The upright inside a robot waiter carries the shoulders, and through them the trays. Datum: top of its foot plate, on the mast's axis.

- It stands on a 10 mm steel foot plate and ends under a 10 mm steel cap plate, 1055 mm above the datum.
- Two equipment decks are notched for it: 52 mm wide, and open to 26 mm behind the axis.
- A bracket from the upper deck braces it from behind, with two M5 screws 22 mm apart, 420 mm up.
- A cable socket sits on its rear face, with two M4 screws on the centre line, 923 and 967 mm up.

Worst load: 785 N, acting 320 mm ahead of the axis. The trays must not sag visibly under 30 kg at the same place. Dry interior, 300 a year.

These sums leave out the brace, which only relieves the mast below it. 785 N at 320 mm then bend the mast with 251 N m, the same all the way up. A 50 mm square tube with a 3 mm wall fills the decks' notches with 1 mm to spare. At the weakest place, across the two brace holes, the stress is about 40 MPa, far below the steel's 235. Stiffness is the better reason for the size: under 30 kg the top leans by about 0.14 degrees.

Square tube gives flat faces for the bracket and the socket, and square ends for welding. It is mild steel, sawn to 1055 mm, drilled, and powder coated after welding to its plates.

The brace carries load, so its M5 screws go into rivet nuts in 7 mm holes. The socket carries only cables and plugs. Its M4 threads are cut straight into the wall, which gives about four turns.

CAD program (build123d, mm):

```python
"""Mast."""

from build123d import *

SIDES = (1, -1)  # the robot's left, then its right
NUT_HOLE = 7
NUT_H = 1
PLATE_Z, BASE_T, PLATE_T = 70, 15, 10  # underside and thickness of the bottom plate, and thickness of the plates on mast and arms
PLATE_TOP = PLATE_Z + BASE_T
ANGLE_HOLE = 21
ANGLE_PITCH = 22
POST_L = 200
DECK_T = 4
MIDDLE_Z = PLATE_TOP + POST_L
MIDDLE_TOP = MIDDLE_Z + DECK_T
UPPER_Z = MIDDLE_TOP + POST_L
UPPER_TOP = UPPER_Z + DECK_T
MAST, MAST_WALL, MAST_TOP = 50, 3, 1150
LOOM_SOCKET, LOOM_SOCKET_Z, LOOM_SOCKET_SCREWS = (56, 25, 30), 1025, 44


def square_tube(size, thickness, length):
    with BuildPart() as tube:
        with BuildSketch():
            RectangleRounded(size, size, 2 * thickness)
            RectangleRounded(size - 2 * thickness, size - 2 * thickness, thickness, mode=Mode.SUBTRACT)
        extrude(amount=length)
    return tube.part


def grid(centre, across, along):
    """The corners of a rectangle, or the ends of a line."""
    return sorted({(centre[0] + i * across / 2, centre[1] + k * along / 2) for i in SIDES for k in SIDES})


BRACE_SCREWS = grid((0, MAST / 2 + NUT_H + ANGLE_HOLE), ANGLE_PITCH, 0)
MAST_Z = PLATE_TOP + PLATE_T
MAST_L = MAST_TOP - MAST_Z
BRACE_Z = UPPER_TOP + NUT_H + ANGLE_HOLE
SOCKET_SCREW_Z = [LOOM_SOCKET_Z + (LOOM_SOCKET[2] + s * LOOM_SOCKET_SCREWS) / 2 for s in SIDES]

with BuildPart() as mast:
    add(square_tube(MAST, MAST_WALL, MAST_L))
    with Locations(*[Location((x, MAST / 2, BRACE_Z - MAST_Z), (-90, 0, 0)) for x, y in BRACE_SCREWS]):
        Hole(NUT_HOLE / 2, MAST_WALL)
    with Locations(*[Location((0, MAST / 2, z - MAST_Z), (-90, 0, 0)) for z in SOCKET_SCREW_Z]):
        Hole(4 / 2, MAST_WALL)

result = mast.part
```
